Once a stator's coils are wound, each slot has to be shut towards the rotor, and the two coils in it, of different phases, kept apart. Twelve slots a motor, 10,000 motors a year: 120,000 pieces.

Datum: the motor's axis, with the slot's middle on a radius. The teeth either side stand at ±15° and are 3.8 mm wide. Their shoes end at 15.1 mm, measured along the tooth, and leave a 2 mm mouth. A liner takes 0.25 mm on every wall. Its lips lie on the shoes, 1.3 mm wide, and reach 0.4 mm past the iron. The turns start 1.1 mm behind the lips and end 22.6 mm out, both measured along the tooth; beside the lane they so reach 23.2 mm along the slot's middle; between the two coils runs a lane 1.2 mm wide. The liner is 45.4 mm long.

The piece is pushed in endways and then fixed by impregnating resin. Turns at a 325 V bus need 3 mm of creepage to the shoes. Up to 146 °C.

A flat strip would shut the mouth but leave the coils facing each other across an open lane. So the section is a shallow roof with a web: the roof lies on both lips, and the web, 1.1 mm thick at its root, fills the 1.2 mm lane out to 23.2 mm. That is as far as the turns reach beside the lane: 22.6 / cos 15° − 0.6 × tan 15° = 23.2 mm. A web that ended at 22.6 mm would be 0.6 mm too short, and the outermost turns would still face each other across an open lane. The liner's floor, at 23.35 mm, stays 0.1 mm clear of the web.

The roof is 1.06 mm thick in a 1.1 mm space and spans the slot from liner to liner. Current creeping from the turns must go down its edge, along the lip, round the lip's end and back to the iron: 1.1 + 1.3 + 0.2 + 0.4 = 3 mm.

PPS-GF40 stands the heat and is stiff enough to be pushed in from one end. It is as long as the liner, 45.4 mm, and both ends of the web slope by 1.5 mm to part stray turns. At 120,000 a year a mould is easily justified. It parts where the section is widest, and 1° of draft thins the web outward.

The model, in CadQuery:

```python
"""Slot wedge. Shuts the slot behind the liner's lips; its web fills the needle's lane and parts the two phases."""

import math
import cadquery as cq

DRAFT = 1  # outside
LAM_T, LAM_COUNT = 0.35, 114
STACK_L = LAM_T * LAM_COUNT
SLOTS = 12
TOOTH_W = 3.8
SHOE_BACK = 15.1
SLOT_R = 0.5
SLOT_PITCH = 360 / SLOTS
CAP_T = 3
LINER_T = 0.23
LINER_PLAY = 0.02
LINING = LINER_T + LINER_PLAY
LINER_CUFF = CAP_T - LINING  # up to where the turns bend over the insulator
WEDGE_T, WEDGE_WEB, WEDGE_PLAY, WEDGE_LEAD_IN = 1.1, 1.1, 0.02, 1.5  # it laps both lips: 3 mm of creepage from the turns to the shoes
COIL_FROM = SHOE_BACK + LINING + WEDGE_T
COIL_TO = 22.6
NEEDLE_LANE = 1.2


def tan(degrees):
    return math.tan(math.radians(degrees))


def on_tooth(u, v):
    """A point u along and v beside the tooth next to the slot that lies on +X."""
    a = math.radians(SLOT_PITCH / 2)
    return u * math.cos(a) + v * math.sin(a), u * math.sin(a) - v * math.cos(a)


LINER_L = STACK_L + 2 * LINER_CUFF
WEDGE_EDGE = on_tooth(COIL_FROM - WEDGE_PLAY, TOOTH_W / 2 + LINING + WEDGE_PLAY)  # where it is widest

half, under = math.radians(SLOT_PITCH / 2), SHOE_BACK + LINING + WEDGE_PLAY
heel, root = on_tooth(under, TOOTH_W / 2 + LINING + WEDGE_PLAY), (COIL_FROM - WEDGE_PLAY - WEDGE_WEB / 2 * math.sin(half)) / math.cos(half)
tip = COIL_TO / math.cos(half) - NEEDLE_LANE / 2 * tan(SLOT_PITCH / 2)  # as far out as the turns reach beside the lane
side = [heel, WEDGE_EDGE, (root, WEDGE_WEB / 2), (tip, WEDGE_WEB / 2 - (tip - root) * tan(DRAFT))]
ends = [(0, LINER_L / 2), (WEDGE_EDGE[0], LINER_L / 2), (tip, LINER_L / 2 - WEDGE_LEAD_IN)]

section = [(under / math.cos(half), 0), *[(x, -y) for x, y in side], *reversed(side)]
profile = (
    cq.Workplane("XZ")
    .polyline([(x, -z) for x, z in ends] + ends[::-1])
    .close()
    .extrude(TOOTH_W, both=True)
)
wedge = (
    cq.Workplane("XY")
    .polyline(section)
    .close()
    .extrude(LINER_L / 2, both=True)
    .edges("|Z")
    .edges("<X")
    .fillet(SLOT_R - LINING)
    .intersect(profile)
)

result = wedge
```
